The servo push rod of a welding gun drives its lever through this pin. Thrust is 9.8 kN at each weld and 15 kN at peak, across the pin.

Measured from the pin's middle:
- The rod's knuckle, with dry composite bushes of 20 mm bore, bears on the middle 26 mm and swings through 34 degrees.
- The lever's fork holds the pin from 13 to 27 mm on either side, in 20 H7 bores. The pin may not stand out of it.
- An M6 set screw in the fork, 20 mm from the middle on one side, points at the pin's axis and ends 8.5 mm from it.

For service the pin is drawn out toward the set screw's side, through a 26 mm hole in the frame. Only its end face can be reached there. We build 120 guns a year, one pin in each.

At peak, each half of the pin carries 7.5 kN, with 13.5 mm between the middle of the knuckle's bearing and that of the fork's. That makes 101 N m, or 129 MPa in a 20 mm pin. 42CrMo4, turned, hardened and ground, takes this and gives the dry bushes a hard, smooth track.

The pin is 54 mm long, flush with the fork, and 19.97 mm across, so it slides into its bores. A groove 7 mm wide and 17 mm across takes the set screw, which stops the pin from wandering. It lies inside the fork, where the bending has already fallen off. The end beside the groove has an M6 thread, 10 deep, for a puller. The other end has a 1 mm chamfer to lead it through fork and bushes.

CAD program (build123d, mm):

```python
"""Rod pin."""

import math
from build123d import *

LEAD_IN = 0.5  # chamfer on the threaded end
PIN_PLAY = 0.03
G_EIGHTH, G_QUARTER, R_THREE_EIGHTHS = 9.728, 13.157, 16.662  # ISO 228 and ISO 7 pipe threads
PITCH = {3: 0.5, 4: 0.7, 5: 0.8, 6: 1, 8: 1.25, 10: 1.5, G_EIGHTH: 0.907, G_QUARTER: 1.337, R_THREE_EIGHTHS: 1.337}
TAP_DRILL = {3: 2.5, 4: 3.3, 5: 4.2, 6: 5, 8: 6.8, 10: 8.5, G_EIGHTH: 8.8, G_QUARTER: 11.8, R_THREE_EIGHTHS: 15.25}
DRILL_POINT = 140
CLEVIS_HALF = 27
PIN_D = 20
PULLER_DEPTH = 10
SET_SCREW_X, PIN_GROOVE_D, PIN_GROOVE_W = 20, 17, 7
Z = Vector(0, 0, 1)
DOWN = (Align.CENTER, Align.CENTER, Align.MAX)


def facing(point, way):
    """A place whose z points along way."""
    return Plane(origin=point, z_dir=way).location


def spin(profile):
    """Revolves (diameter, z) or (diameter, z, chamfer) corners about z."""
    corners, points = [Vector(d / 2, z) for d, z, *_ in profile], []
    for k, (here, (_, _, *cut)) in enumerate(zip(corners, profile)):
        beside = (corners[k - 1], corners[(k + 1) % len(corners)])
        points += [here + (other - here).normalized() * cut[0] for other in beside] if cut else [here]
    with BuildSketch(Plane.XZ) as section:
        with BuildLine():
            Polyline(*points, close=True)
        make_face()
    revolve(section.sketch, Axis.Z)


def hole(points, way, d, depth, point=False):
    """Holes whose mouths lie at points and look along way."""
    with Locations(*[facing(p, way) for p in points]):
        Cylinder(d / 2, depth, align=DOWN, mode=Mode.SUBTRACT)
        if point:
            with Locations((0, 0, -depth)):
                Cone(0, d / 2, d / 2 / math.tan(math.radians(DRILL_POINT / 2)), align=DOWN, mode=Mode.SUBTRACT)


def tapped(points, way, d, depth, drilled=None):
    """Blind tapped holes."""
    hole(points, way, d, depth)
    hole(points, way, TAP_DRILL[d], drilled or depth + 3 * PITCH[d], point=True)


d, groove = PIN_D - PIN_PLAY, (SET_SCREW_X - PIN_GROOVE_W / 2, SET_SCREW_X + PIN_GROOVE_W / 2)
with BuildPart() as pin:
    spin([(0, -CLEVIS_HALF), (d, -CLEVIS_HALF, 1), (d, groove[0]), (PIN_GROOVE_D, groove[0]), (PIN_GROOVE_D, groove[1]), (d, groove[1]), (d, CLEVIS_HALF, LEAD_IN), (0, CLEVIS_HALF)])
    tapped([(0, 0, CLEVIS_HALF)], Z, 6, PULLER_DEPTH)

result = pin.part
```
